- Carrier plate for the magnet bar under a climbing robot's rear axle, 60 a year.
- Datum: the bar's middle, x across the robot, y along it, mm.
- Below it: three pole magnets, 80 × 100, at x = 0 and ±126, each held by two M6 screws at y = ±25, and two magnets of 45 × 100 at x = ±63. These two carry most of the flux. Neighbouring blocks push the poles off the plate.
- Two aluminium angles, 30 high and 5 thick, stand along the magnets' long sides at y = ±50 to ±55 and reach the fixing screws. They can take the bending.
- Above it, over 4 mm of shims: side walls with M8 threads at x = ±140, y = ±62, and 5 mm dowel holes at x = −154, y = ±62. Their free undersides start at x = ±130.
- Wheels begin at x = ±175.
- Pull toward the tank: 5,400 N.

Because the two middle magnets lead the flux from pole to pole, the plate needn't be a thick flux path. I make it 5 mm of S235, laser cut. Steel also lets each pole magnet hold itself in place until its screws are in.

It couldn't carry the pull alone. Over the 280 mm between its screws, 5,400 N bends it with 189 N m, and a section of 110 × 5 mm would see over 400 MPa. So the angles do that work, and the plate only locates and holds the blocks.

It is 332 mm long, which covers the row and leaves 9 mm to each wheel. Four ears reach out to y = ±70 for the M8 screws, and start at x = ±131, where the walls' undersides are free. Each ear takes 1,350 N. The six M6 holes are tapped through, five turns deep, and the dowels are pressed into the plate. Zinc keeps rust off.

The part in build123d (millimetres):

```python
"""Rear yoke."""

from functools import cache
from build123d import *

PITCH = {3: 0.5, 4: 0.7, 5: 0.8, 6: 1, 8: 1.25, 12: 1.75, 16: 2}  # ISO 261, coarse
CLEARANCE = {3: 3.4, 4: 4.5, 5: 5.5, 6: 6.6, 8: 9, 16: 17.5}  # ISO 273, medium
COUNTERBORE = {4: 8, 5: 10, 6: 11, 8: 15}
DOWEL_D = 5
BODY_WIDTH = 324
BAY = 236  # between the side walls
HULL_LAP = 12
BAR_LENGTHS = {"Front": 120, "Rear": 100}  # along y
POLE_WIDTH = 80
LINK_WIDTH = 45
MAGNET_JOINT = 0.5
POLE_PITCH = POLE_WIDTH + LINK_WIDTH + 2 * MAGNET_JOINT
BAR_WIDTH = 2 * POLE_PITCH + POLE_WIDTH
YOKE_T = 5
RIB_T, RIB_EAR = 5, 20  # angle 30 x 20 x 5
EAR_X = (BAY / 2 + HULL_LAP + 1, BODY_WIDTH / 2)
YOKE_SCREW_X, YOKE_DOWEL_X, YOKE_SCREW_Y = 140, 154, 12  # y from the blocks' ends
LEFT = (1, 0, 0)
REAR = (0, 1, 0)
UP = (0, 0, 1)
HANGING = (Align.CENTER, Align.CENTER, Align.MAX)


def corners(first, second, about=(0, 0)):
    """Four points on a rectangle."""
    return [(about[0] + s * first / 2, about[1] + t * second / 2) for s in (-1, 1) for t in (-1, 1)]


def facing(way, station, points):
    """Places on a face that looks this way; points give the other two coordinates, in x, y, z order."""
    axis = [abs(v) for v in way].index(1)
    return [Plane((*p[:axis], station, *p[axis:]), REAR if axis == 0 else LEFT, way).location for p in points]


def drill(places, d, depth):
    with Locations(*places):
        Cylinder(d / 2, depth, align=HANGING, mode=Mode.SUBTRACT)


def tap(places, size, depth, blind=True):
    """A tapped hole; a blind one is drilled three pitches deeper."""
    drill(places, size, depth)
    if blind:
        drill(places, size - PITCH[size], depth + 3 * PITCH[size])


def screw_hole(places, size, depth, sink=0):
    """A clearance hole, counterbored if it has a sink."""
    drill(places, CLEARANCE[size], depth)
    if sink:
        drill(places, COUNTERBORE[size], sink)


def both(size):
    return -size / 2, size / 2


def round_corners(sketch, radii):
    """Fillets the sketch's corner nearest to each point."""
    for point, radius in radii:
        fillet(sketch.vertices().sort_by_distance((*point, 0))[0], radius)


def outline(plane, points):
    """A polygon; a third number rounds that corner."""
    with BuildSketch(plane) as shape:
        Polygon(*[p[:2] for p in points], align=None)
        round_corners(shape, [(p[:2], p[2]) for p in points if len(p) > 2])
    return shape.sketch


def yoke_screws(length):
    return corners(2 * YOKE_SCREW_X, length + 2 * YOKE_SCREW_Y)


def yoke_dowels(length):
    """Both go into the right side wall."""
    return [(-YOKE_DOWEL_X, y) for y in both(length + 2 * YOKE_SCREW_Y)]


def poles():
    return [(k * POLE_PITCH, 0) for k in (-1, 0, 1)]


def magnet_screws(length, middles):
    return [(x, y) for x, _ in middles for y in both(length / 2)]


@cache
def yoke(length):
    """The blocks are screwed and bonded to it. Those between the poles carry most of the flux, so it can be thin."""
    edge, ear = length / 2 + RIB_T, length / 2 + RIB_EAR
    quarter = [(BAR_WIDTH / 2, ear, 3), (EAR_X[0], ear, 3), (EAR_X[0], edge, 6.5)]
    half = quarter + [(-p[0], *p[1:]) for p in quarter[::-1]]
    with BuildPart() as plate:
        extrude(outline(Plane.XY, half + [(-p[0], -p[1], p[2]) for p in half]), YOKE_T)
        screw_hole(facing(UP, YOKE_T, yoke_screws(length)), 8, YOKE_T)
        drill(facing(UP, YOKE_T, yoke_dowels(length)), DOWEL_D, YOKE_T)
        tap(facing(UP, YOKE_T, magnet_screws(length, poles())), 6, YOKE_T, blind=False)
    return plate.part


result = yoke(BAR_LENGTHS['Rear'])
```
